A dial gauge on a sloping console shows the pressure in a CO2 chamber. It is fed from a tee near the machine's front by a line with no flow in it. This line is the part.

Positions in mm: x right, y rearward, z from the floor.
- Tee: ferrule socket facing down, floor at (93, -285, 885).
- Gauge: ferrule socket, floor at (-131, 115, 961). Its axis leans 34° from the vertical; the tube enters upward and forward.
- Both take 3.2 mm tube, 12 deep.
- In between stands the lagged chamber, 196 across, at (-38, -190). A relief line comes down at (83, -65) and runs rearward to x = 105. Valve tubes come down from y = 178 on.
- Other tubes cross below z = 829 and above z = 844. A 6 mm exhaust tube comes down between these heights at (100, -260).
- Pressure up to 128 bar.
- Installed from below, in one piece. 40 a year.

The free layer between the crossing tubes is 15 mm high, so the tube drops from the tee to z = 836 and does all its travelling there, with at least 5 mm above and below. It slants rearward from x = 93 to x = 40, passing 5.5 mm to the left of the exhaust tube, 18 mm from the lagging and inside the relief line. At y = 131, ahead of the valve tubes, it turns left to x = -131, rises under the gauge, and leans forward 34° into the socket. That makes four bends.

No gas flows, so a small bore costs nothing. I use 3.2 mm tube with a 0.7 mm wall. At 128 bar its hoop stress is 12.8 x 1.8 / 1.4 = 16 MPa, which is trivial. Annealed 316L bends by hand tools and gives the ferrules a soft surface to bite.

The bend radius is 9.5 mm, about three diameters. The last leg still has 25 mm of straight tube for a 12 mm socket. The tube is about 760 mm long and slender enough to give a little when it is pushed home.

The part in FreeCAD (millimetres):

```python
"""Gauge tube."""

import math
import FreeCAD as App
import Part
from FreeCAD import Vector

UP, DOWN, LEFT, RIGHT = Vector(0, 0, 1), Vector(0, 0, -1), Vector(-1, 0, 0), Vector(1, 0, 0)


def at(origin, z=UP, x=RIGHT):
    """The place of a piece whose own z and x point along z and x."""
    return App.Placement(Vector(*origin), App.Rotation(x, z.cross(x), z, "ZXY"))


def point(place, x=0, y=0, z=0):
    return place.multVec(Vector(x, y, z))


DECK_Z = 927
SLOPE, FOOT_Y = 34, -8
DECK_Y = -190
DECK_T = 5
DECK = at((0, DECK_Y, DECK_Z))
METERING_X, METERING_PITCH = 158, 95
METERING_OUTLET_Z = -27
METERING_BODY = 30
METERING = DECK * at((METERING_X, -METERING_PITCH, -DECK_T), UP, LEFT)  # fill
CONSOLE = App.Placement(Vector(0, FOOT_Y, DECK_Z), App.Rotation(RIGHT, SLOPE))
GAUGE_X = 131
GAUGE_Y = 121
GAUGE_DEPTH = 30
GAUGE_STEM = 24
BEZEL_GAP = 1.3
GAUGE = CONSOLE * at((-GAUGE_X, GAUGE_Y, BEZEL_GAP))
TUBE_D = 3.2  # 1/8 inch tube
TUBE_WALL, TUBE_BEND = 0.7, 9.5
SOCKET = 12
SOCKET_FLOOR = 10
INLINE_L, TEE_BRANCH = 36, 14
METERING_OUTLET = METERING * at((METERING_BODY / 2, 0, METERING_OUTLET_Z), RIGHT, DOWN)
GAUGE_TEE = METERING_OUTLET * at((0, 0, INLINE_L))  # behind the fill's check valve, where only clean CO2 enters the gauge's tube

LEVEL = 836
GAUGE_SOCKET, GAUGE_KNEE = [point(GAUGE, z=-GAUGE_DEPTH - GAUGE_STEM + z) for z in (SOCKET, -16)]
GAUGE_BRANCH, GAUGE_LANE_X = point(GAUGE_TEE, SOCKET_FLOOR, 0, TEE_BRANCH), 40
GAUGE_TUBE = [
    GAUGE_BRANCH,
    Vector(GAUGE_BRANCH.x, GAUGE_BRANCH.y, LEVEL),
    Vector(GAUGE_LANE_X, GAUGE_KNEE.y, LEVEL),
    Vector(GAUGE_KNEE.x, GAUGE_KNEE.y, LEVEL),
    GAUGE_KNEE,
    GAUGE_SOCKET,
]


def bent_path(corners, radius):
    """A wire through the corners, each inner corner rounded to the radius."""
    edges = []
    start = corners[0]
    for before, corner, after in zip(corners, corners[1:], corners[2:]):
        back = (before - corner).normalize()
        ahead = (after - corner).normalize()
        half = back.getAngle(ahead) / 2
        setback = radius / math.tan(half)
        bend_start = corner + back * setback
        bend_end = corner + ahead * setback
        middle = corner + (back + ahead).normalize() * (radius / math.sin(half) - radius)
        edges.append(Part.LineSegment(start, bend_start).toShape())
        edges.append(Part.Arc(bend_start, middle, bend_end).toShape())
        start = bend_end
    edges.append(Part.LineSegment(start, corners[-1]).toShape())
    return Part.Wire(edges)


def pipe(corners, d, inside, radius):
    """A bent tube or hose, its origin at the first corner."""
    corners = [corner - corners[0] for corner in corners]
    path = bent_path(corners, radius)
    outer, bore = [
        path.makePipeShell([Part.Wire([Part.Circle(Vector(0, 0, 0), corners[1], size / 2).toShape()])], True, False)
        for size in (d, inside)
    ]
    return outer.cut(bore)


result = pipe(GAUGE_TUBE, TUBE_D, TUBE_D - 2 * TUBE_WALL, TUBE_BEND)
Part.show(result)
```
